Part way up a lamp tower, its mast must carry a round plate on which eight glass-sleeved lamps stand. The mast is cut there, and one piece has to join its two lengths and seat the plate.

- Mast: two aluminium tubes, 100 mm outside, 3 mm wall, in line, permanently joined and cut to suit.
- Plate: 6 mm thick, with a 110 mm bore, lowered from above over the upper tube. On a 128 mm circle it has four 5.5 mm holes for M5 x 16 screws, the first at 22.5°, and one 4.1 mm hole at 67.5° for a 4 mm pin that sets its angle.
- Below the plate, lampholders leave a clear circle of 200 mm.
- Load: 60 N from the plate, and 85 Nm of bending in the mast.
- Cable and air pass inside, at least 70 mm clear.
- 300 a year.

The mast's bending should go straight from tube to tube and not through the plate's seat. Both tubes therefore meet one solid ring, in line, and are welded to it. 6061-T6 suits the weld and is turned.

Plugs of 93.6 mm, 4 mm long, centre both tubes. The seat is a flange 146 mm across and 8 mm thick, well inside the lampholders. Above it a pilot of 109.6 mm enters the plate's 110 mm bore. It is 5 mm high, so it ends within the plate's 6 mm. The upper tube stands on this pilot, with over 4 mm of shoulder round it, which keeps the weld inside the plate's bore; the plate can still be lifted off.

Four M5 threads run through the flange, and the screws reach 10 mm past the plate, so they use all 8 mm. A reamed 3.98 mm hole grips the pin. The 80 mm bore passes cable and air.

The part in CadQuery (millimetres):

```python
"""Mast ring."""

import cadquery as cq

dowel_seat = 3.98
mast_d = 100
mast_wall = 3
mast_ring_d, mast_ring_t, mast_ring_screw_r, mast_ring_bore, pilot_d, pilot_h = 146, 8, 64, 80, 110, 5

plug_r = mast_d / 2 - mast_wall - 0.2  # spigots in the raw tube
head_profile = [(plug_r - 0.5, -4), (plug_r, -3.5), (plug_r, 0)]
mast_ring_profile = [
    *head_profile,
    (mast_ring_d / 2, 0),
    (mast_ring_d / 2, mast_ring_t),
    (pilot_d / 2 - 0.2, mast_ring_t),
    (pilot_d / 2 - 0.2, mast_ring_t + pilot_h - 0.5),
    (pilot_d / 2 - 0.7, mast_ring_t + pilot_h),
    *((r, mast_ring_t + pilot_h - z) for r, z in reversed(head_profile)),
]

ring_screws = (
    cq.Workplane("XY")
    .polarArray(mast_ring_screw_r, 22.5, 360, 4)
    .circle(5 / 2)
    .extrude(mast_ring_t)
)
ring_dowel = (
    cq.Workplane("XY")
    .polarArray(mast_ring_screw_r, 67.5, 360, 1)
    .circle(dowel_seat / 2)
    .extrude(mast_ring_t)
)

ring = (
    cq.Workplane("XZ")
    .polyline([
        (mast_ring_bore / 2, mast_ring_profile[0][1]),
        *mast_ring_profile,
        (mast_ring_bore / 2, mast_ring_profile[-1][1]),
    ])
    .close()
    .revolve(360, (0, 0, 0), (0, 1, 0))
    .cut(ring_screws)
    .cut(ring_dowel)
)

result = ring
```
